- Housing that holds and covers the upright gear motor of a toy car's right arm.
- Datum: the arm's hinge axis; x rearward, y outboard, z from the floor.
- Motor: axis at (18, 0), face down at z 47, 12 mm along x by 10 mm along y, 21 mm tall, with solder tabs on top. It goes in from below and must not turn under 0.05 N m.
- Bracket below: roof at z 41, with a pocket 6.06 x 4.66 mm, 1 mm deep, centred at (17.6, 8.2). An ST2.2 screw comes up through it at (17.2, 8.1). A column on the roof, 11.4 mm in diameter about the motor's axis, is cut down to z 44.6 except behind x 20.85, where it carries the motor at z 47.
- Lead: in 7.6 mm spiral wrap, leaving straight up at x 39, y 0, and gripped there.
- Room: tyre at y 16.5; moving barrel inboard of y -11.
- Indoors, in full view, handled by children.
- 30,000 a year.

Two things must be held here, the motor and its lead, and both can be held by the shell itself. It's an ABS moulding with 1.2 mm walls, 2.4 mm at the front face, rounded on top, up to about 17 mm wide, and open along its rear edge so that the core can leave and the wires can be reached. Two slides form what the main opening can't.

The motor enters through a window in the floor, 12.1 x 10.1 mm, which stops its gearbox from turning. Ribs inside stand 0.1 mm off its flats and its upper end, and the bracket's column keeps it from dropping out.

A foot of 6 x 4.6 mm reaches down into the bracket's pocket. The pocket takes the twist, so one screw into the foot is enough. A 7 mm hole in the roof squeezes the 7.6 mm wrap, and hot-melt on the wires keeps a pull off the solder tabs. The front face has an oval recess with a raised oval in it.

The part in CadQuery (millimetres):

```python
"""Right pod. Here x runs outboard, y up and z rearward, from a point on the front face 9 mm behind the hinge axis and 57.5 mm above the floor."""

import math
import cadquery as cq

RIB_DRAFT = 0.6
RIB = 1.2
SMALL_PILOT = 1.75
N30_W = 12
N30_H = 10
N30_GEARS = 9
N10_CAN = 12
HINGE_X = -37
BRACKET_Z = (21.5, 41)
COLUMN_X = 18
ARM_MOTOR_Z = 47
POD_X, POD_Z, POD_WALL = -28, 57.5, 1.2
POD_ROWS = ((0, 11.4, -9.9, 8.8, 4.6), (4.5, 16, -10.7, 13.6, 3.5), (38, 17.6, -11.2, 18.7, 3.5))  # z, width, bottom, top, radius of the lower corners
POD_REAR = ((19, -14), (23, -4), (15, 3.2), (20.5, 9), (36.2, 15.4), (36.2, 22))
FACE_RECESS, FACE_OVAL, FACE_DEEP, FACE_Y, FACE_BACK = (9.2, 16.2), (6.6, 13.4), 0.9, -0.4, 2.4
POD_LEAD_Z, POD_LEAD_D = 30, 7
POD_SCREW, POD_FOOT, POD_FOOT_SEAT, POD_FOOT_TOP = (17.2, 8.1), (14.6, 20.6, 5.9, 10.5), 1, -7.6  # the first two about the hinge


def tan(degrees):
    return math.tan(math.radians(degrees))


def ribs(tips, root, tip):
    """Ribs (x0, x1, y0, y1) of that size at their tip, thicker toward the root."""
    g = (tip - root) * tan(RIB_DRAFT)
    return [
        cq.Workplane("XY", origin=((x0 + x1) / 2, (y0 + y1) / 2, root))
        .rect(abs(x1 - x0) + 2 * g, y1 - y0 + 2 * g)
        .extrude(tip - root, taper=RIB_DRAFT)
        for x0, x1, y0, y1 in tips
    ]


def pod_section(z, width, low, top, corner):
    r = width / 2
    return (
        cq.Workplane("XY", origin=(0, 0, z))
        .moveTo(-r, top - r)
        .lineTo(-r, low + corner)
        .tangentArcPoint((corner, -corner))
        .lineTo(r - corner, low)
        .tangentArcPoint((corner, corner))
        .lineTo(r, top - r)
        .threePointArc((0, top), (-r, top - r))
        .close()
        .val()
    )


def pod_body(wall):
    """The pod so far inside its outer face."""
    first, second, last = POD_ROWS
    share = FACE_BACK / second[0] * wall / POD_WALL
    front = [a + (b - a) * share for a, b in zip(first, second)]
    sections = [
        pod_section(z, w - 2 * wall * k, low + wall, top - wall * k, corner - wall)
        for (z, w, low, top, corner), k in ((front, 1.3), (second, 1.05), (last, 1))
    ]
    return cq.Workplane(obj=cq.Solid.makeLoft(sections, True))


def pod_scoop():
    """What lies behind the pod's rear edge."""
    edge = [(y, z) for z, y in POD_REAR]
    return (
        cq.Workplane("YZ", origin=(-60, 0, 0))
        .polyline([*edge, (60, edge[-1][1]), (60, 80), (-60, 80), (-60, edge[0][1])])
        .close()
        .extrude(120)
        .edges(cq.selectors.BoxSelector((-1, -5, 14), (1, 16, 37)))
        .fillet(3)
    )


POD_AXIS, POD_FLOOR = HINGE_X + COLUMN_X - POD_X, ARM_MOTOR_Z - POD_Z  # the motor's axis and face
POD_PLAN = cq.Plane(origin=(0, -POD_Z, HINGE_X - POD_X), xDir=(0, 0, 1), normal=(0, 1, 0))  # the bracket's x, y and z


def pod_window():
    """The opening that the motor goes up through; it holds the gearbox against turning"""
    low, high = ARM_MOTOR_Z - 1, POD_Z + POD_FOOT_TOP + 1
    play = 0.05 + (high - low) * tan(RIB_DRAFT)
    return (
        cq.Workplane(POD_PLAN)
        .workplane(offset=low)
        .center(COLUMN_X, 0)
        .rect(N30_W + 2 * play, N30_H + 2 * play)
        .extrude(high - low, taper=RIB_DRAFT)
    )


def pod_foot():
    x0, x1, y0, y1 = POD_FOOT
    seat = BRACKET_Z[1] - POD_FOOT_SEAT
    return (
        cq.Workplane(POD_PLAN)
        .workplane(offset=seat)
        .center((x0 + x1) / 2, (y0 + y1) / 2)
        .placeSketch(cq.Sketch().rect(x1 - x0, y1 - y0).vertices().fillet(0.8))
        .extrude(POD_Z + POD_FOOT_TOP - seat, taper=-RIB_DRAFT)
    )


def pod_pilot():
    """Tapered hole for the tapping screw, which enters at the foot's seat."""
    seat = BRACKET_Z[1] - POD_FOOT_SEAT
    return (
        cq.Workplane(POD_PLAN)
        .workplane(offset=seat)
        .center(*POD_SCREW)
        .circle((SMALL_PILOT + 0.1) / 2)
        .extrude(ARM_MOTOR_Z + 0.6 - seat, taper=RIB_DRAFT)
    )


back, flat = POD_FLOOR + N30_GEARS + N10_CAN + 0.1, N30_H / 2 + 0.1

room = pod_body(POD_WALL)
for s in (-1, 1):  # ribs that hold the motor by its flats and its back
    for rib in ribs([(s * flat, s * N30_W, 1, 1 + RIB), (s * 2.6, s * N30_W, back, back + N30_W)], 0, POD_AXIS + 3.5):
        room = room.cut(rib)

recess = (
    cq.Workplane("XY", origin=(0, FACE_Y, 0))
    .slot2D(FACE_RECESS[1], FACE_RECESS[0], 90)
    .extrude(FACE_DEEP, taper=15)
)
raised = (
    cq.Workplane("XY", origin=(0, FACE_Y, FACE_DEEP))
    .slot2D(FACE_OVAL[1], FACE_OVAL[0], 90)
    .extrude(FACE_DEEP / 3 - FACE_DEEP, taper=15)
)
lead = cq.Workplane("ZX", origin=(0, 10, POD_LEAD_Z)).circle(POD_LEAD_D / 2).extrude(15)

result = (
    pod_body(0)
    .union(pod_foot())
    .cut(pod_pilot())
    .cut(room)
    .cut(pod_window())
    .cut(pod_scoop())
    .cut(recess)
    .union(raised)
    .cut(lead)
)
```
